A water probe, 40 mm across and 1.1 kg, stands upright on the inside of a lander's frame. Two seats hold it from behind. Design the piece that closes each seat from the front; four a year.

Datum: the rail's face behind the probe. The probe's axis is 50 mm in front of it. The probe is wrapped in ribbed rubber strip, 3 mm thick and 25 mm wide. The seat has a hollow of 22.6 mm radius about the same axis, and two flat shoulders 35 mm from the datum that reach 44.6 mm either side. Each shoulder has an M6 thread, 35.6 mm from the middle.

The upper seat is level with a rail just under a float, which leaves 12.7 mm above the seat's centre line. A snatch puts 11 N on each seat. The grip must stay firm at 2,000 m, where rubber shrinks slightly, and must not mark the probe.

With only 11 N to hold, the grip matters more than the strength. I use a U-shaped band of 2 mm 5052-H32, a sheet alloy that bends well and stands seawater. It is laser cut, its ears are bent, the bow is rolled, and it is tumbled and anodised.

The band is 25 mm wide, so half of it fits in the 12.7 mm under the float, and it covers the full width of the rubber.

Its inside radius is 22.6 mm, like the seat's. The ears stand 0.5 mm off the shoulders until the screws draw them down. The rubber is then squeezed by 2 × (3 − 2.6) + 0.5 = 1.3 mm across the probe, which leaves grip in hand when depth shrinks it.

Each ear reaches 44.6 mm from the middle, as far as the shoulder, and has a 6.6 mm hole for its M6 screw.

The model, in CadQuery:

```python
"""CTD strap."""

import cadquery as cq

CLEAR = {3: 3.4, 4: 4.5, 5: 5.5, 6: 6.6, 8: 9}
CTD_SEAT = (40, 50, 35, 2, 13)
SADDLE_W, STRAP_GAP, STRAP_EAR = 25, 0.5, 9
LINER_SET = 2.6
SIDES = (-1, 1)


def strap_screw(seat):
    """How far a strap's screws stand from its middle."""
    d, *_, reach = seat
    return d / 2 + LINER_SET + reach


seat = CTD_SEAT
width = SADDLE_W

d, axis, height, t, _ = seat
r, foot, end = d / 2 + LINER_SET, height + STRAP_GAP, strap_screw(seat) + STRAP_EAR
band = (
    cq.Workplane("XY")
    .moveTo(r, axis)
    .lineTo(r, foot + 2 * t)
    .tangentArcPoint((r + 2 * t, foot), relative=False)
    .lineTo(end, foot)
    .lineTo(end, foot + t)
    .lineTo(r + 2 * t, foot + t)
    .tangentArcPoint((r + t, foot + 2 * t), relative=False)
    .lineTo(r + t, axis)
    .threePointArc((0, axis + r + t), (-r - t, axis))
    .lineTo(-r - t, foot + 2 * t)
    .tangentArcPoint((-r - 2 * t, foot + t), relative=False)
    .lineTo(-end, foot + t)
    .lineTo(-end, foot)
    .lineTo(-r - 2 * t, foot)
    .tangentArcPoint((-r, foot + 2 * t), relative=False)
    .lineTo(-r, axis)
    .threePointArc((0, axis + r), (r, axis))
    .close()
    .extrude(width / 2, both=True)
)
screws = (
    cq.Workplane("XZ", origin=(0, foot, 0))
    .pushPoints([(side * strap_screw(seat), 0) for side in SIDES])
    .circle(CLEAR[6] / 2)
    .extrude(-t)
)

result = band.cut(screws)
```
